- Turns a robot's forearm: a 15 mm HTD 3M belt comes from a fixed 80-tooth pulley 165 mm away, and the forearm must turn twice as far as the link swings.
- Datum: the lower face of the elbow bearing's inner ring, bore 30 mm. A separate belt flange, also bored for 30 mm, fills the first 3.5 mm below it.
- The belt runs from 4 to 19 mm below the datum; the link's floor is at 20.5 mm.
- The forearm's shaft ends inside the bearing, 2.2 mm above the datum, with four M3 threads on a 24 mm circle.
- A still post, 16 mm across, stands on the axis. Its 30 mm foot reaches up to 13.5 mm below the datum.
- With the arm folded, the fixed pulley has a groove on the line of centres, and the shaft's threads stand at 45° to it.
- Peak load: 471 N × 19.1 mm = 9 N m.
- The elbow is lowered into the looped belt. 600 a year, two per robot.

Twice the swing from 80 teeth means 40 here, on a 38.2 mm pitch diameter. The pulley is turned from toothed 6061-T6 bar, with teeth 16 mm long for the 15 mm belt.

A 30 mm neck passes through the belt flange and 2 mm into the bearing, so it centres both. Four M3 screws draw pulley and shaft together. They clamp the flange and the inner ring between them, as the neck stops 0.2 mm short of the shaft.

From below, a recess 31.5 mm wide and 10.5 mm deep takes the screw heads and the post's foot, with 1.5 mm between them. It leaves 1.7 mm under the tooth grooves. The 18 mm bore clears the post by 1 mm all round.

The screw holes are turned 2.4° against the grooves. The straight run of the belt then holds whole teeth when the arm is folded.

The lower end has no flange but a 0.5 mm bevel, because it enters the belt from above.

CAD program (CadQuery, mm):

```python
"""Elbow pulley. It clamps its flange against the bearing's inner ring, which lies on z = 0."""

import math
import cadquery as cq

BELT_PITCH = 3
BELT_BACK = 0.8
BELT_LAND = 0.38
GROOVE_R, GROOVE_DEPTH, GROOVE_FLARE, GROOVE_TIP_R = 0.89, 1.28, 15, 0.3  # the HTD 3M groove; anodised, it leaves the tooth 0.02 of play
SHOULDER_TEETH = 80
ELBOW_TEETH = 40
LINK_BELT = 519
BELT_STRETCH = 1.0018  # of an arm's belt at 240 N a run, which keeps the return run taut at the drive's peak
PULLEY_WEB = {"rotation": 8.5, "reach": 2.5, "shoulder": 3.5, "elbow": 9, "wrist": 5}  # from a made pulley's seat to its screws' heads
PULLEY_L = {"reach": 4.3, "elbow": 19.5, "wrist": 17.7}  # and to its far face
PULLEY_LEAD_IN = {"reach": 0.7, "elbow": 0.5}  # on those that are lowered into their belts
PULLEY_FLANGE = {"rotation": (41, 1.5), "shoulder": (80, 1), "elbow": (41, 1), "post": (27, 0.8), "wrist": (49.4, 0.8)}  # diameter and thickness
PULLEY_NECK = {"elbow": (34.5, 2.5), "post": (20, 5.3), "wrist": (30, 2)}  # diameter and length
PULLEY_RECESS_D = {"reach": 27, "elbow": 31.5, "wrist": 38}
ELBOW_BEARING = (30, 55, 10, 42.1, 3.8)
IDLER_BEARING = (10, 30, 9)
LINK_L = 165
ELBOW_PULLEY_BOLTS = 24
ELBOW_BORE = 18
LINK_IDLER_X = 77
METRIC = {2: (2.4, 0.4, 3.8, 1.5), 2.5: (2.9, 0.45, 4.5, 2), 3: (3.4, 0.5, 5.5, 2.5), 4: (4.5, 0.7, 7, 3), 5: (5.5, 0.8, 8.5, 4), 6: (6.6, 1, 10, 5), 8: (9, 1.25, 13, 6)}
PILOT_H = 2


def polar(r, angle):
    return r * math.cos(math.radians(angle)), r * math.sin(math.radians(angle))


def ring(d, count, start=0):
    return [polar(d / 2, start + 360 * k / count) for k in range(count)]


def disc(d, z0, z1):
    return cq.Workplane("XY", origin=(0, 0, z0)).circle(d / 2).extrude(z1 - z0)


def pitch_r(teeth):
    return teeth * BELT_PITCH / (2 * math.pi)


def toothed(teeth, z0, z1):
    tip = pitch_r(teeth) - BELT_LAND
    centre = tip - GROOVE_DEPTH + GROOVE_R

    # the rounded tip touches both the groove's flank and the land
    round_r = tip - GROOVE_TIP_R
    offset = GROOVE_R + GROOVE_TIP_R - centre * math.sin(math.radians(GROOVE_FLARE))
    land = GROOVE_FLARE + math.degrees(math.asin(offset / round_r))
    round_x, round_y = polar(round_r, land)

    def on_round(angle):
        x, y = polar(GROOVE_TIP_R, angle)
        return round_x + x, round_y + y

    x, y = polar(GROOVE_R, 90 + GROOVE_FLARE)
    root = (centre + x, y)
    flank = on_round(GROOVE_FLARE - 90)
    middle = on_round((land + GROOVE_FLARE - 90) / 2)

    profile = cq.Workplane("XY", origin=(0, 0, z0)).moveTo(*polar(tip, -land))
    for k in range(teeth):
        angle = 360 * k / teeth

        def place(point, side=1):
            x, y = point
            return polar(math.hypot(x, y), angle + side * math.degrees(math.atan2(y, x)))

        profile = (
            profile
            .threePointArc(place(middle, -1), place(flank, -1))
            .lineTo(*place(root, -1))
            .threePointArc(polar(tip - GROOVE_DEPTH, angle), place(root))
            .lineTo(*place(flank))
            .threePointArc(place(middle), polar(tip, angle + land))
            .threePointArc(polar(tip, angle + 180 / teeth), polar(tip, angle + 360 / teeth - land))
        )
    return profile.close().extrude(z1 - z0)


def bevel_teeth(teeth, z, size):
    """A lead-in on their lower ends, which lie at the height z."""
    tip = pitch_r(teeth) - BELT_LAND
    return (
        cq.Workplane("XZ")
        .polyline([(tip - size - 1, z - 1), (tip + 1, z - 1), (tip + 1, z + size + 1)])
        .close()
        .revolve(360, (0, 0, 0), (0, 1, 0))
    )


def belt_legs(wheels):
    """For wheels (x, y, pitch radius) taken anticlockwise, the radius negative where one presses the belt's back:
    the heading at which the belt meets each, the angle through which it turns there, and the straight run after it."""
    runs = []
    for (x, y, r), (x2, y2, r2) in zip(wheels, wheels[1:] + wheels[:1]):
        span = math.hypot(x2 - x, y2 - y)
        runs.append((math.atan2(y2 - y, x2 - x) - math.asin((r2 - r) / span), math.sqrt(span ** 2 - (r2 - r) ** 2)))
    legs = []
    for k, (_, _, r) in enumerate(wheels):
        way = math.copysign(1, r)
        legs.append((runs[k - 1][0], way * (way * (runs[k][0] - runs[k - 1][0]) % (2 * math.pi)), runs[k][1]))
    return legs


def belt_length(wheels):
    return sum(r * turn + run for (_, _, r), (_, turn, run) in zip(wheels, belt_legs(wheels)))


def two_wheels(first, second, centres):
    return [(0, 0, pitch_r(first)), (centres, 0, pitch_r(second))]


def with_idler(wheels, x, length):
    """Adds an idler at x, pressed in until the belt has its stock length."""
    r, step = IDLER_BEARING[1] / 2 + BELT_BACK, 2
    y = wheels[0][2] + (wheels[1][2] - wheels[0][2]) * x / wheels[1][0] + r
    while step > 1e-6:
        y, step = (y - step, step) if belt_length(wheels + [(x, y - step, -r)]) < length else (y, step / 2)
    return wheels + [(x, y, -r)]


def timing(wheels, turn):
    """The degrees by which the second wheel's grooves lag its screws, for the plain run to hold whole teeth when the screws stand so far turned."""
    (_, _, run), (heading, _, _) = belt_legs(wheels)[:2]
    tangent, first, second = heading - math.pi / 2, wheels[0][2], wheels[1][2]
    groove_to_groove = first * tangent + run / BELT_STRETCH + second * (math.radians(turn) - tangent)
    return round(math.degrees(groove_to_groove % BELT_PITCH / second), 1)


LINK_WHEELS = with_idler(two_wheels(SHOULDER_TEETH, ELBOW_TEETH, LINK_L), LINK_IDLER_X, LINK_BELT * BELT_STRETCH)
ELBOW_TIMING = timing(LINK_WHEELS, 180)
ELBOW_PULLEY_SCREWS = ring(ELBOW_PULLEY_BOLTS, 4, 45 + ELBOW_TIMING)

length, web, top = PULLEY_L["elbow"], PULLEY_WEB["elbow"], -PULLEY_NECK["elbow"][1] - PULLEY_FLANGE["elbow"][1]
pulley = (
    toothed(ELBOW_TEETH, -length, top)
    .cut(bevel_teeth(ELBOW_TEETH, -length, PULLEY_LEAD_IN["elbow"]))
    .union(disc(ELBOW_BEARING[0], top, PILOT_H))
    .cut(disc(ELBOW_BORE, -length, PILOT_H))
    .cut(disc(PULLEY_RECESS_D["elbow"], -length, -web))  # room for the screws' heads
    .faces(">Z")
    .workplane(origin=(0, 0, PILOT_H))
    .pushPoints(ELBOW_PULLEY_SCREWS)
    .hole(METRIC[3][0])
)

result = pulley
```
